Five contact jaws (three phases, neutral and earth; 230/400 V, 530 A) reach out through the back of a switch box into a busbar outlet. This part insulates and guides them; 500 a year. Datum: inside of the 1.5 mm back, at the middle jaw. The opening is 64 x 206 mm, with M6 studs at x = -28 and 16, y = ±122. Jaws stand at 42 mm pitch, 32 mm wide, up to 32 thick at their bolts and 22 at their tips, which are 43 mm behind the datum. The lowest, earth, is 5 mm longer. Bars 10 mm thick arrive from the left, lower edges 47 mm in front (earth 42), lowered in from the front with a chassis plate whose window spans x = -46 to 26 and y = ±111. A steel bridge closes the top at 105 mm. Tabs 6 x 30 mm must enter but fingers must not. Beside the earth tab the outlet has a key slot 4.5 mm high, out to x = 32.

Each jaw needs its own insulated bay inside the box and its own nose outside. One moulding in flame-retardant, glass-filled PBT gives all ten with no joints between poles.

A 3 mm flange lies on the back over the studs. In front of it, barriers at 42 mm pitch, 4 mm thick at the foot and 1.9 mm at the top, rise to 102 mm, just under the bridge. The left wall is a comb. Its slots have flared tops and narrow from 12.2 to about 11 mm, so the bars drop in with the chassis and are then braced sideways.

Behind the back stand five noses, 43 x 32 mm, with 2.5 mm floors 3 mm beyond the jaw tips. The slot in each floor narrows from 11 mm to about 8, which steers a 6 mm tab in but stops a finger. The earth nose is 5 mm longer, like its jaw.

A 3.5 mm key beside the earth nose reaches x = 30 and is just as long, so a box offered the wrong way round stops before any tab is met. All walls have 0.6 degrees of draft.

CAD program (CadQuery, mm):

```python
"""Plug shroud."""

import cadquery as cq

STEEL = 3
DRAFT = 0.6
SKIN = 2.5
STUD_HOLE = 7
PM = (-1, 1)
BUSH_H = 14
POST_H = 30
BAR_H = 40
BAR_T = 10
PLATE_Z = BUSH_H + STEEL
FLOOR_Z = PLATE_Z + POST_H
BAR_Z = FLOOR_Z + BAR_H / 2
PLUG_PITCH = 42
EARTH_LEAD = 5
PLUGS = [(PLUG_PITCH * (2 - i), EARTH_LEAD * (i == 4)) for i in range(5)]  # y and lead of L1, L2, L3, N, PE
SHROUD_X, SHROUD_STUDS = (-42, 24), [(x, 122 * j) for x in (-28, 16) for j in PM]
SHROUD_EDGE = 37
BLADE_T = 6
FINGER_W = 32
PLUG_REACH = 110
NOSE_Z = BAR_Z - PLUG_REACH - 3 - SKIN
BRIDGE_Z = 107
BRIDGE_T = 2


def span(size, middle=0):
    return middle - size / 2, middle + size / 2


def pad(x, y, z, draft=0, r=0, blend=0):
    """A rectangle extruded from z[0] to z[1], drafted that way; r rounds its corners, blend its far end."""
    up = z[1] > z[0]
    outline = cq.Sketch().rect(abs(x[1] - x[0]), abs(y[1] - y[0]))
    if r:
        outline = outline.vertices().fillet(r).reset()
    plane = cq.Plane(origin=(sum(x) / 2, sum(y) / 2, z[0]), xDir=(1, 0, 0), normal=(0, 0, 1 if up else -1))
    feature = cq.Workplane(plane).placeSketch(outline).extrude(abs(z[1] - z[0]), taper=draft)
    if blend:
        feature = feature.faces(">Z" if up else "<Z").edges().fillet(blend)
    return feature


flange, top = 3, BRIDGE_Z - BRIDGE_T - 3
shroud = pad((SHROUD_X[0] - 4, SHROUD_EDGE), span(270), (0, flange), DRAFT, 5)
for x in (SHROUD_X[0] + 2, SHROUD_X[1] - 2):  # a comb that braces the links, and the far wall
    shroud = shroud.union(pad(span(4, x), span(5 * PLUG_PITCH), (flange, top), DRAFT))
for i in range(6):  # phase barriers
    shroud = shroud.union(pad(SHROUD_X, span(4, (i - 2.5) * PLUG_PITCH), (flange, top), DRAFT))
shroud = shroud.union(
    pad((FINGER_W / 2 + 3, FINGER_W / 2 + 14), span(3.5, PLUGS[-1][0]), (0, NOSE_Z - EARTH_LEAD), DRAFT)
)  # key
for y, lead in PLUGS:
    floor = NOSE_Z - lead + SKIN
    shroud = (
        shroud.union(pad(span(FINGER_W + 11), span(32, y), (0, floor - SKIN), DRAFT, 4))
        .cut(pad(span(FINGER_W + 5), span(26, y), (flange, floor), DRAFT, 1.5, 0.8))
        # finger-safe slot that leads the outlet's tab in
        .cut(pad(span(FINGER_W + 5), span(BLADE_T + 5, y), (floor - SKIN, floor), 30))
        .cut(pad(span(10, SHROUD_X[0] + 2), span(BAR_T + 2.2, y), (top, FLOOR_Z - lead - 0.5), DRAFT))
        .cut(pad(span(16, SHROUD_X[0] + 2), span(BAR_T + 10, y), (top, top - 12), 20))
    )
shroud = shroud.cut(
    cq.Workplane("XY").pushPoints(SHROUD_STUDS).circle(STUD_HOLE / 2).extrude(300, both=True)
)

result = shroud
```
